This plate makes the foot of a light classroom stand. Each stand has two alike, 17 mm apart, so 400 a year.

Datum: a point on the centre line, x forward. M4 x 8 button screws go through the plate into posts at (70.7, ±70.7) and (-48, 0). The posts have 8 mm of thread.

Two 3 mm thick uprights stand on edge at y = ±19. Their feet run from x = -17.5 to 27.5, and must be trapped between the plates. Below the foot is a tab from x = -12.85 to 19.85, 2.8 mm deep. The upper plate threads down over the upright, up to 30.5 mm long there.

A hand may press down with 30 N at x = 37, y = 0. Loads up to 40 mm across fall there; leave it open if you can. Indoor use.

One outline has to serve as both lower and upper plate, so each slot must fit the tab and also let everything above the foot through. I make them 33 x 3.3 mm, from x = -13 to 20. That still leaves 4.5 mm of plate over the rear of each foot and 7.5 mm over the front.

At 400 a year, 3 mm plywood cut by laser needs no tooling. It is thick enough for the 2.8 mm tab and leaves 5 mm of screw in the post.

The plate is a Y. The 30 N puts 30 x 85/118.7/2 = 10.7 N on each front foot, so the legs widen from 27 mm at their tips towards the middle, and R20 blends the inside corners. Screw holes are 4.3 mm.

The open crotch starts at x = 27.4, only 9.6 mm behind the falling load's centre. Loads wider than about 19 mm will touch the plate; I keep the wood there to join the legs.

CAD program (FreeCAD, mm):

```python
"""Base plate."""

import math
import FreeCAD as App
import Part
from FreeCAD import Vector

PLY = 3  # set to each batch of sheet as measured
SLOT_PLAY = 0.3  # across a slot that takes a plywood tab
SCREW_HOLE = 4.3
UPRIGHT_GAP = 35
LEG_REACH, LEG_ANGLE, LEG_TIP_R = 100, 45, 13.5
FLANK_X = -15  # where a front leg's outer edge meets the rear leg
TAIL_R, TAIL_END, TAIL_SCREW = 22, -60, -48
BLEND_R = 20
SLOT_REAR, SLOT_FRONT = -13, 20  # long enough for all of an upright above its foot to pass
UPRIGHT_Y = (UPRIGHT_GAP + PLY) / 2
LEG_X, LEG_Y = LEG_REACH * math.cos(math.radians(LEG_ANGLE)), LEG_REACH * math.sin(math.radians(LEG_ANGLE))
POSTS = [(LEG_X, -LEG_Y), (LEG_X, LEG_Y), (TAIL_SCREW, 0)]


def turned(v, angle):
    return App.Rotation(Vector(0, 0, 1), angle).multVec(v)


def mirrored(p):
    return Vector(p.x, -p.y, p.z)


tip, flank = Vector(LEG_X, LEG_Y, 0), Vector(FLANK_X, TAIL_R, 0)
along = turned(Vector(1, 0, 0), LEG_ANGLE)
outer_turn = 90 + math.degrees(math.asin(LEG_TIP_R / (tip - flank).Length))
outer = tip + turned((tip - flank).normalize(), outer_turn) * LEG_TIP_R
inner = tip + turned(along, -90) * LEG_TIP_R
crotch = Vector(LEG_TIP_R / math.sin(math.radians(LEG_ANGLE)), 0, 0)
leg_end = tip + along * LEG_TIP_R
tail = Vector(TAIL_END + TAIL_R, TAIL_R, 0)

outline = Part.Wire([
    Part.LineSegment(crotch, inner).toShape(),
    Part.Arc(inner, leg_end, outer).toShape(),
    Part.LineSegment(outer, flank).toShape(),
    Part.LineSegment(flank, tail).toShape(),
    Part.Arc(tail, Vector(TAIL_END, 0, 0), mirrored(tail)).toShape(),
    Part.LineSegment(mirrored(tail), mirrored(flank)).toShape(),
    Part.LineSegment(mirrored(flank), mirrored(outer)).toShape(),
    Part.Arc(mirrored(outer), mirrored(leg_end), mirrored(inner)).toShape(),
    Part.LineSegment(mirrored(inner), crotch).toShape(),
])
plate = Part.Face(outline).extrude(Vector(0, 0, PLY))

corners = [
    e for e in plate.Edges
    if abs(e.CenterOfMass.z - PLY / 2) < 0.01
    and min(abs(e.CenterOfMass.x - FLANK_X), abs(e.CenterOfMass.x - crotch.x)) < 0.01
]
plate = plate.makeFillet(BLEND_R, corners)

slot_width = PLY + SLOT_PLAY
for side in (-1, 1):
    corner = Vector(SLOT_REAR, side * UPRIGHT_Y - slot_width / 2, -1)
    plate = plate.cut(Part.makeBox(SLOT_FRONT - SLOT_REAR, slot_width, PLY + 2, corner))
for x, y in POSTS:
    plate = plate.cut(Part.makeCylinder(SCREW_HOLE / 2, PLY + 2, Vector(x, y, -1)))

result = plate
Part.show(result)
```
